The axle between reducer and auger in a gutter robot, one per robot and 40,000 a year. Zero is the front face of the front bearing, and forward is positive. Two 8 × 16 × 5 bearings lie at 0 to −5 and −12 to −17, and the axle has to be held endways between them. A shaft seal for 8 mm runs from 2 to 7. The auger's socket, a hexagon of 6.1 mm across flats, pushes on by hand from the front; it begins at 9, is 30 mm deep, and has two sprung beads, 5 mm apart, at 23.

Behind, a steel carrier with a two-flat bore, 8.1 by 6.1 mm, sits from −19 to −22.6, and a 2.85 mm spigot needs a bearing hole that reaches to −20. Torque is 0.9 N m at the peak. If one edge of the auger catches, 41 N push sideways at up to 153. It sits in water and grit.

Water at the seal means stainless, and 303 turns well. The piece is turned from both ends, then hexagon and flats are milled.

A 10 mm collar, 1.5 mm long, stops the front bearing, and a clip in a groove behind the rear one closes the stack. The hexagon is 5.96 across flats and 21 mm long, with a groove 4.8 mm in diameter and 2 wide for the beads. It was turned smaller than 8 mm first, and a short cone behind it leads the seal's lips up to the running surface.

The worst section is the hexagon's rear end: 41 N × 144 mm = 5.9 N m, over a section modulus of about 22 mm³, gives 268 MPa. Soft bar would yield there, so it has to be cold-drawn, and I wouldn't go thinner.

At the rear, two flats 6 mm apart drive the carrier, and their ends stop it. A coned tip finds its bore, and a 3 mm hole takes the spigot.

The part in build123d (millimetres):

```python
"""Auger axle. z runs backward along it, and the front bearing's front face, the brief's zero, lies at z = -27."""

import math
from build123d import *

DRAFT = 0.6
HUB_Y = (-34, -10)
SOCKET_END = -36
HEX_AF, HEX_END, DETENT_Y = 6, -57, -50
STAGE_Y = (3.7, -4.2)
AUGER_AXLE_D = 8
BEARING_Y = (-27, -15)
ACROSS = {"x": (Plane.YZ, 1), "y": (Plane.XZ, -1), "z": (Plane.XY, 1)}  # sketch plane for each axis


def across(axis, at):
    """The sketch plane square to an axis; its coordinates are the other two axes, in their order."""
    plane, way = ACROSS[axis]
    return plane.offset(way * at)


def inset_corners(corners, inset):
    """Corners (u, v, radius) of an outline, moved inward."""
    points = [Vector(c[0], c[1]) for c in corners]
    hand = math.copysign(1, sum(a.cross(b).Z for a, b in zip(points, points[1:] + points[:1])))
    moved = []
    for k, corner in enumerate(corners):
        before, after = (points[k] - points[k - 1]).normalized(), (points[(k + 1) % len(points)] - points[k]).normalized()
        point = points[k] + Vector(0, 0, hand).cross(before + after) * (inset / (1 + before.dot(after)))
        radius = corner[2] if len(corner) > 2 else 0
        moved.append((point.X, point.Y, radius and max(radius - inset * math.copysign(1, hand * before.cross(after).Z), 0.2)))
    return moved


def outline(corners, inset=0):
    """A closed wire of lines and arcs through corners (u, v) or (u, v, radius)."""
    corners = inset_corners(corners, inset)
    points, ends, arcs = [Vector(u, v) for u, v, _ in corners], [], []
    for k, (_, _, radius) in enumerate(corners):
        back, on = (points[k - 1] - points[k]).normalized(), (points[(k + 1) % len(points)] - points[k]).normalized()
        half = math.acos(back.dot(on)) / 2
        ends.append([points[k] + way * (radius / math.tan(half)) for way in (back, on)])
        arcs.append([Edge.make_three_point_arc(ends[k][0], points[k] + (back + on).normalized() * (radius / math.sin(half) - radius), ends[k][1])] if radius else [])
    lines = [[Edge.make_line(a[1], b[0])] if (a[1] - b[0]).length > 1e-6 else [] for a, b in zip(ends, ends[1:] + ends[:1])]
    return Wire([edge for arc, line in zip(arcs, lines) for edge in arc + line])


def box_corners(u, v, r=0):
    (u0, u1), (v0, v1) = sorted(u), sorted(v)
    return [(u0, v0, r), (u1, v0, r), (u1, v1, r), (u0, v1, r)]


def both(half):
    return -half, half


class Prism(BasePartObject):
    """An outline extruded along an axis from root to tip, narrowing by the draft."""

    def __init__(self, axis, corners, root, tip, draft=DRAFT, inset=0, mode=Mode.ADD):
        taper = abs(tip - root) * math.tan(math.radians(draft))
        if draft:
            solid = Solid.make_loft([across(axis, root) * outline(corners, inset), across(axis, tip) * outline(corners, inset + taper)], ruled=True)
        else:
            solid = Solid.extrude(across(axis, root) * Face(outline(corners, inset)), across(axis, tip).origin - across(axis, root).origin)
        super().__init__(solid, mode=mode)


class Block(Prism):
    """A box between the given x, y and z, drafted along one axis from its first value to its second, with round corners."""

    def __init__(self, axis, x, y, z, r=0, draft=DRAFT, mode=Mode.ADD):
        sides = {"x": x, "y": y, "z": z}
        root, tip = sides.pop(axis)
        super().__init__(axis, box_corners(*sides.values(), r), root, tip, draft, mode=mode)


class Post(BasePartObject):
    """A round boss or core pin along an axis, of diameter d at its root."""

    def __init__(self, axis, at, d, root, tip, draft=DRAFT, mode=Mode.ADD):
        start, length = across(axis, root), abs(tip - root)
        plane = Plane(start.from_local_coords(at), z_dir=across(axis, tip).origin - start.origin)
        end_r = d / 2 - length * math.tan(math.radians(draft))
        super().__init__(Solid.make_cone(d / 2, end_r, length, plane) if draft else Solid.make_cylinder(d / 2, length, plane), mode=mode)


class Turned(BasePartObject):
    """A profile of corners (r, z) or (r, z, radius), revolved about z."""

    def __init__(self, *corners, mode=Mode.ADD):
        super().__init__(Solid.revolve(Plane.XZ * Face(outline(corners)), 360, Axis.Z), mode=mode)


CUT = Mode.SUBTRACT
CENTRE = (0, 0)


def drilled(d, depth, tapped=None):
    """A hole down from z = 0 with its drill's point; tapped: the thread's diameter and depth."""
    mouth = [(tapped[0] / 2, 0), (tapped[0] / 2, -tapped[1]), (d / 2, -tapped[1])] if tapped else [(d / 2, 0)]
    with BuildPart() as hole:
        Turned((0, 0), *mouth, (d / 2, -depth), (0, -depth - d / 2 / math.tan(math.radians(59))))
    return hole.part


AXLE_END_Y, CLIP_Y = STAGE_Y[1] - 0.3, HUB_Y[1] + 0.2
CARRIER_Y = AXLE_END_Y - 3.5  # the carrier stops on the ends of the axle's flats
HEX_R = 3.55  # turned before the flats are milled
AUGER_AXLE = [(HEX_R - 0.8, HEX_END), (HEX_R, HEX_END + 0.8), (HEX_R, SOCKET_END), (AUGER_AXLE_D / 2, SOCKET_END + 0.8), (AUGER_AXLE_D / 2, BEARING_Y[0] - 1.5),
              (5, BEARING_Y[0] - 1.5), (5, BEARING_Y[0]), (AUGER_AXLE_D / 2, BEARING_Y[0]), (AUGER_AXLE_D / 2, AXLE_END_Y - 1.2), (HEX_AF / 2 - 0.2, AXLE_END_Y)]  # the rear cone finds the carrier
AUGER_GROOVES = [(4.8, DETENT_Y - 1, 2), (6, CLIP_Y, 0.75)]  # diameter, start and width: for the socket's beads, and for the clip
PILOT_HOLE, PILOT_LEAD = (3, 3.4), 0.5

with BuildPart() as axle:
    Turned((0, HEX_END), *AUGER_AXLE, (0, AXLE_END_Y))
    for d, start, width in AUGER_GROOVES:
        Turned((d / 2, start), (6, start), (6, start + width), (d / 2, start + width), mode=CUT)
    with BuildSketch(Plane.XY.offset(HEX_END)):
        Circle(AUGER_AXLE_D)
        RegularPolygon(HEX_AF / 2 - 0.02, 6, major_radius=False, mode=CUT)
    extrude(amount=SOCKET_END - HEX_END, mode=CUT)
    for side in (-1, 1):
        Block("z", both(AUGER_AXLE_D), (side * HEX_AF / 2, side * AUGER_AXLE_D), (CARRIER_Y, AXLE_END_Y), draft=0, mode=CUT)
    add(drilled(*PILOT_HOLE).moved(Pos(0, 0, AXLE_END_Y)), mode=CUT)
    Post("z", CENTRE, PILOT_HOLE[0], AXLE_END_Y - PILOT_LEAD, AXLE_END_Y, draft=-45, mode=CUT)

result = axle.part
```
